At the front of each rubber track two discs on one axle turn the belt round. We need 600 a year.

Measure outward from the bearing's outer face, which is 22 mm from the track's middle. The axle is 20 in diameter. The disc presses on the inner ring of a 6204 bearing and must not touch the outer ring or the seal. A ring nut, 28 across, clamps an 11 mm thickness at the centre.

The belt wraps at a radius of 62 and is 110 wide. Its guide horns run up to 21 mm either side of the middle, between the discs. A round cap, 52 across, closes the centre with four M5 screws on a radius of 21.

In reverse the belt presses each disc with up to 3.6 kN. Mud and grit get everywhere.

The disc is turned from a slug of S235. The load is modest and the form is round, so at 600 a year a casting or forging tool would gain little.

The rim is 124 in diameter and 30 wide. Its outer face lies 53 mm from the track's middle, so the pair supports the belt almost to its edge. Its inner face lies at 23, which leaves the guide horns 2 mm on each side.

A nose of 26 mm diameter stands 1 mm proud and touches only the bearing's inner ring. In the outer face a recess of 34 takes the nut and leaves the 11 mm it clamps. The web around it is 19 thick, so the cap's M5 threads have plenty of depth.

Twelve holes of 12 mm, on a radius of 42, take out 0.2 kg. Turning the outer face back by 11 mm inside the 10 mm thick rim saves more.

The part in OpenSCAD (millimetres):

```openscad
// Idler disc.

$fn = 96;

LEAD = 0.5;  // lead-in chamfers
IDLER_D = 124;
DISC_WEB = 11;
IDLER_W = 31;
IDLER_WEB = 20;
IDLER_RIM_IN = 52;
IDLER_HOLES = [12, 42, 12];  // count, radius of their circle, diameter
CAP_HOLLOW_D = 32;
CAP_SCREW_R = 21;
B6204 = [20, 47, 14];  // bore, outer diameter, width
eps = 0.01;

bearing = B6204;
holes = IDLER_HOLES;
nose = bearing[0] + floor((bearing[1] - bearing[0]) / 4);

function toward(p, q, distance) = p + (q - p) / norm(q - p) * distance;

// The section of a turned piece from corners [diameter, z] or [diameter, z, chamfer].
module half_section(corners) {
    n = len(corners);
    flat = [for (c = corners) [c[0] / 2, c[1]]];
    polygon([
        for (k = [0 : n - 1])
            let (p = flat[k], neighbours = [flat[(k + n - 1) % n], flat[(k + 1) % n]])
                each len(corners[k]) > 2
                    ? [for (q = neighbours) toward(p, q, corners[k][2])]
                    : [p]
    ]);
}

module circle_of(count, r, start = 0) {
    for (k = [0 : count - 1])
        rotate([0, 0, start + 360 * k / count])
            translate([r, 0, 0])
                children();
}

module hole(d) {
    translate([0, 0, -eps])
        cylinder(d = d, h = IDLER_W + 2 * eps);
}

module wheel() {
    difference() {
        rotate_extrude($fn = 192)
            half_section([
                [bearing[0], 0, LEAD],
                [nose, 0],
                [nose, 1],
                [IDLER_D, 1, LEAD],
                [IDLER_D, IDLER_W, LEAD],
                [2 * IDLER_RIM_IN, IDLER_W, LEAD],
                [2 * IDLER_RIM_IN, IDLER_WEB],
                [CAP_HOLLOW_D + 2, IDLER_WEB],
                [CAP_HOLLOW_D + 2, DISC_WEB],
                [bearing[0], DISC_WEB]
            ]);
        circle_of(4, CAP_SCREW_R, 45)
            hole(5);
        circle_of(holes[0], holes[1], 180 / holes[0])
            hole(holes[2]);
    }
}

wheel();
```
